- Four of these hold a small motor together lengthwise: front housing, steel stack and rear housing.
- From the face under the head: 8 mm of aluminium, then 29 mm (±0.25) of stacked steel sheets, both with 3 mm holes. Then comes aluminium tapped M2.5 right through, from 37 to 48 mm.
- The head sits in a notch 3 mm deep and 6.2 mm wide at its floor. It must stay below the surface, which bolts flat against a machine.
- The tip may not stand out at the rear, where a cover seats.
- Clamp with at least 500 N each, and keep it as the painted stack settles. Together they carry 0.99 N m by friction, and a 58 N spring pushes the housings apart.
- Spray and oil mist outside.
- 80,000 a year.

A slim M2.5 screw, 45 mm long, is beyond the usual stock lengths, and 80,000 a year justify heading it to order. The steel is 23MnB4, hardened to class 8.8 and zinc-plated.

I tighten to about 1 kN. On the thread's 3.39 mm² that is 295 MPa, under half of the 640 MPa yield. The shank is 2.2 mm, the blank for rolling the thread. Over 33 mm it stretches by 1000 × 33 / (205,000 × 3.8) = 0.04 mm, so a hundredth of settling costs about a quarter of the clamping and leaves well over 500 N.

The thread is 12 mm long. Of this, 8 mm engages the soft aluminium, more than three diameters, and the tip stops 3 mm short of the rear face.

The head is 5 mm across and 2.1 mm high, 0.9 mm below the surface. It presses on the ring round the 3 mm hole with 1000 / 12.6 = 80 MPa, which the casting bears. A cross recess, 1.3 mm deep, takes the driver.

The part in FreeCAD (millimetres):

```python
"""Tie screw. z = 0 is under the head."""

import math
import FreeCAD as App
import Part
from FreeCAD import Vector

SCREW_D = 2.5
TIE_L = 45  # longer than stock screws of this size
TIE_THREAD_L = 12
TIE_SHANK_D = 2.2  # the blank for a rolled thread
HEAD_D, HEAD_H, CROWN_R = 5, 2.1, 1.1
RECESS_L, RECESS_W, RECESS_DEPTH = 2.6, 0.6, 1.3


def turned(point, angle):
    """A point of the plane, turned about the axis."""
    c, s = math.cos(math.radians(angle)), math.sin(math.radians(angle))
    return (point[0] * c - point[1] * s, point[0] * s + point[1] * c)


def recess_corners():
    a, b = RECESS_L / 2, RECESS_W / 2
    return [turned(corner, 90 * k) for k in range(4) for corner in ((a, -b), (a, b), (b + 0.15, b + 0.15))]


run = TIE_THREAD_L - TIE_L
crown_x, crown_z = HEAD_D / 2 - CROWN_R, HEAD_H - CROWN_R
outline = Part.makePolygon([Vector(x, 0, z) for x, z in (
    (crown_x, HEAD_H), (0, HEAD_H), (0, -TIE_L), (SCREW_D / 2, -TIE_L), (SCREW_D / 2, run),
    (TIE_SHANK_D / 2, run), (TIE_SHANK_D / 2, 0), (HEAD_D / 2, 0), (HEAD_D / 2, crown_z))])
mid = CROWN_R * math.sqrt(0.5)
crown = Part.Arc(Vector(HEAD_D / 2, 0, crown_z),
                 Vector(crown_x + mid, 0, crown_z + mid),
                 Vector(crown_x, 0, HEAD_H)).toShape()
half = Part.Face(Part.Wire(outline.Edges + [crown]))
screw = half.revolve(Vector(0, 0, 0), Vector(0, 0, 1), 360)

# the cross recess has upright walls
corners = [Vector(x, y, HEAD_H) for x, y in recess_corners()]
recess = Part.Face(Part.makePolygon(corners + corners[:1])).extrude(Vector(0, 0, -RECESS_DEPTH))

result = screw.cut(recess)
Part.show(result)
```
